The thumb of a prosthetic hand takes the whole pinch against two fingers. This part is its bone, a lever worked by a link.

Datum: the pivot axis; X forward, Y to the back of the hand.
- Pivot pin: 6.02 mm, pressed into this part; it turns in the hand's frame.
- Link pin: 4.02 mm, pressed in at 16 mm radius, 125 degrees.
- Between frame and link there is 5.3 mm for it.
- Channel in the soft skins: 14, 15, 14 and 12 mm deep round (26, -23), (39, -33), (50, -36) and (57, -42). A plastic pad is bonded over the end.
- Load across the tip: 150 N in the widest grip, 240 N when a helper forces the hand open. The link then pushes with 900 N.
- Swing: 48 degrees.
- 400 a year, for left hands.

With 5.3 mm between frame and link, the lever is a 5 mm plate, which leaves 0.3 mm for running. It is laser-cut from 7075-T6, and its two pin holes are reamed in a jig to 6 and 4 mm, so that both pins hold by a 0.02 mm press.

The outline is a cranked bar through the middle of the skins' channel. It is 14 mm deep at the pivot, 10 at (17.5, -14.5), 9.2 at (37, -30.5) and 5.2 at the tip, which leaves room for pad and skin. The highest stress is at the 10 mm section: 240 N x 48 mm / 83 mm³ = 139 MPa, under a third of the yield, so a fall on the hand has something in reserve.

Behind the pivot a short arm with a 4.5 mm round end carries the link pin, with 2.5 mm of metal round it. Fillets of 4 mm ease the corners of the outline.

The part in build123d (millimetres):

```python
"""Thumb."""

import math
from build123d import *

THUMB_CRANK = (16, 125)
PIVOT_D = 6
BONE_T = 5
LINK_R = 4
LINK_PIN_D = 4
THUMB_BONE = [(0, 0, 7), (17.5, -14.5, 5), (37, -30.5, 4.6), (47, -35, 3.6), (57, -42.5, 2.6)]
LEAD_IN = 0.3


def polar(r, angle, about=(0, 0)):
    return about[0] + r * math.cos(math.radians(angle)), about[1] + r * math.sin(math.radians(angle))


def heading(a, b):
    return math.degrees(math.atan2(b[1] - a[1], b[0] - a[0]))


def around(items):
    return zip(items, [*items[1:], items[0]])


def belt(*rounds):
    """The face inside a belt laid anticlockwise round circles (x, y, radius)."""
    out = [heading(a, b) - math.degrees(math.acos((a[2] - b[2]) / math.dist(a[:2], b[:2]))) for a, b in around(rounds)]
    edges = []
    for (a, b), (here, then) in zip(around(rounds), around(out)):
        edges.append(Edge.make_line(polar(a[2], here, a), polar(b[2], here, b)))
        edges.append(Edge.make_three_point_arc(*(polar(b[2], here + (then - here) % 360 * k / 2, b) for k in range(3))))
    return Face(Wire(edges))


def corners(face):
    """The vertices at which an outline has a kink."""
    edges = face.outer_wire().edges()
    def ways(v):
        return [e.tangent_at(t) for e in edges for t in (0, 1) if (e.position_at(t) - Vector(v)).length < 1e-4]
    return [v for v in face.outer_wire().vertices() if abs(Vector.dot(*ways(v))) < 0.9995]


def turned(profile):
    """The body that a half section (radius, z) gives about Z."""
    return Solid.revolve(Face(Wire.make_polygon([(r, 0, z) for r, z in profile])), 360, Axis.Z)


def bores(holes, thickness, lead=LEAD_IN):
    """Through holes (place, diameter) in a flat piece, with a lead-in on both faces."""
    return [Pos(*at) * turned([(0, 0), (d / 2 + lead, 0), (d / 2, lead), (d / 2, thickness - lead), (d / 2 + lead, thickness), (0, thickness)]) for at, d in holes]


THUMB_HOLES = [((0, 0), PIVOT_D), (polar(*THUMB_CRANK), LINK_PIN_D)]

pin = polar(*THUMB_CRANK)
with BuildPart() as thumb:
    with BuildSketch() as outline:
        bone = [(*pin, LINK_R + 0.5), *THUMB_BONE]
        add([belt(a, b) for a, b in zip(bone, bone[1:])])
        fillet(corners(outline.face()), 4)
    extrude(amount=BONE_T)
    add(bores(THUMB_HOLES, BONE_T), mode=Mode.SUBTRACT)

result = thumb.part
```
